The front member of a small tracked robot's hull joins two upright side plates, 214 mm apart inside, and houses two 42 mm gearmotors lying end to end, 26 mm behind and 3 mm below its axis. On that axis each plate has a round nose 106 mm across and, inside, a recess 103.2 mm across and 2 mm deep. A liner needs two front openings, both starting 8 mm ahead of the axis: one from 12 mm below it downward, 54 mm to each side of the middle, and one from 32 mm above it upward, 62 mm to each side. Its two straps take 2.9 mm screws 78 mm to each side, 74 degrees up from straight ahead. Two motor leads with plugs leave rearward, 7 mm to each side. A wheel load of 111 N acts 78 mm outside each plate. 50 a year, for use indoors and out in the rain.

The motors' far edge lies 26.2 + 21 = 47.2 mm from the axis, so a 100 mm bore clears them by 2.8 mm. With a 3 mm wall the outside is 106 mm, flush with the plates' noses.

I take 6061 tube, 218 mm long to reach 2 mm into each recess. The ends are turned to 103 mm over 10 mm, because a tube's own outside is too rough a fit. That leaves 0.1 mm all round for adhesive and 1.5 mm of wall.

The wheel load gives 111 × 78 = 8,660 N mm. The full section's modulus is about 24,300 mm³. Even a tenth of it would see under 4 MPa, so the openings can be as large as the liner wants. They are milled with 5 mm corners. A rear window of 50 × 24 mm passes both leads with their plugs, and two 3.3 mm holes clear the strap screws. It is tumbled and anodised.

CAD program (build123d, mm):

```python
"""Cross tube. Its axis is Z, with the origin midway between the side plates; +X points forward and +Y up."""

import math
from build123d import *

RIGHT, LEFT = SIDES = (-1, 1)
TAPPING_CLEAR = 3.3
HULL_X = 115
SIDE_T = 8
TUBE_D = 106
TUBE_WALL = 3
TUBE_STEP_D = 103
TUBE_STEP_L = 10
TUBE_RECESS = 2
TUBE_HALF = HULL_X - SIDE_T + TUBE_RECESS
NICHE_BACK, NICHE_R = 8, 5  # the niches' back, ahead of the tube's axis
LOW_NICHE, TOP_NICHE = (54, -12), (62, 32)  # half width, and height of the lip over the tube's axis
CABLE_WINDOW = (50, 24)
STRAP_X = 78
STRAP_T = 1.5
STRAP_SCREW = 74
DOWN = (Align.CENTER, Align.CENTER, Align.MAX)


def polar(r, degrees):
    return r * math.cos(math.radians(degrees)), r * math.sin(math.radians(degrees))


def facing(point, way, x_dir=None):
    return Plane(origin=point, x_dir=x_dir, z_dir=way).location


def holes(places, d, depth):
    """Holes that run down the -Z of each place."""
    with Locations(*places):
        Cylinder(d / 2, depth, align=DOWN, mode=Mode.SUBTRACT)


def patch(x0, x1, y0, y1, r=0.0, on=Plane.XY):
    with BuildSketch() as sketch:
        with Locations(((x0 + x1) / 2, (y0 + y1) / 2)):
            RectangleRounded(x1 - x0, y1 - y0, r) if r else Rectangle(x1 - x0, y1 - y0)
    return on * sketch.sketch


def rounded(points, on=Plane.XY):
    """A closed outline through (x, y) or (x, y, corner radius)."""
    turn = sum(a[0] * b[1] - a[1] * b[0] for a, b in zip(points, [*points[1:], points[0]]))
    with BuildSketch() as sketch:
        Polygon(*[p[:2] for p in points[::1 if turn > 0 else -1]], align=None)
        for x, y, *r in points:
            if r and r[0]:
                fillet(sketch.vertices().sort_by_distance((x, y, 0))[0], r[0])
    return on * sketch.sketch


def stepped(start, *runs, bore=False, lead=0.5):
    """A turned line (diameter, z) from start through runs of (diameter, end), with lead-in chamfers on its edges."""
    way, line = (1 if bore else -1), []
    for k, (d, end) in enumerate(runs):
        sizes = [lead if not 0 <= j < len(runs) else min(lead, max(way * (runs[j][0] - d), 0) / 6) for j in (k - 1, k + 1)]
        a, b = (round(min(size, (end - start) / 3), 1) for size in sizes)
        line += [(d + 2 * way * a, start)] * (a > 0) + [(d, start + a), (d, end - b)] + [(d + 2 * way * b, end)] * (b > 0)
        start = end
    return line


def half_section(outside, inside=None):
    inside = inside or [(0, outside[0][1]), (0, outside[-1][1])]
    return rounded([(d / 2, z) for d, z in outside + inside[::-1]], Plane.XZ)


TUBE_OUTSIDE = stepped(-TUBE_HALF, (TUBE_STEP_D, TUBE_STEP_L - TUBE_HALF), (TUBE_D, TUBE_HALF - TUBE_STEP_L), (TUBE_STEP_D, TUBE_HALF), lead=0.4)
STRAP_SCREWS = [facing((*polar(TUBE_D / 2 + STRAP_T, STRAP_SCREW), side * STRAP_X), (*polar(1, STRAP_SCREW), 0)) for side in SIDES]


def niches(grow=0.0):
    """The two openings in the tube's front, as outlines on their back wall."""
    back = Plane.YZ.offset(NICHE_BACK - grow)
    return [patch(-TUBE_D, LOW_NICHE[1] + grow, -LOW_NICHE[0] - grow, LOW_NICHE[0] + grow, NICHE_R + grow, back),
            patch(TOP_NICHE[1] - grow, TUBE_D, -TOP_NICHE[0] - grow, TOP_NICHE[0] + grow, NICHE_R + grow, back)]


with BuildPart() as tube:
    revolve(half_section(TUBE_OUTSIDE, [(TUBE_D - 2 * TUBE_WALL, z) for z in (-TUBE_HALF, TUBE_HALF)]), Axis.Z)
    for niche in niches():
        extrude(niche, TUBE_D, mode=Mode.SUBTRACT)
    extrude(patch(-CABLE_WINDOW[1] / 2, CABLE_WINDOW[1] / 2, -CABLE_WINDOW[0] / 2, CABLE_WINDOW[0] / 2, 6, Plane.YZ), -TUBE_D, mode=Mode.SUBTRACT)
    holes(STRAP_SCREWS, TAPPING_CLEAR, 6)

result = tube.part
```
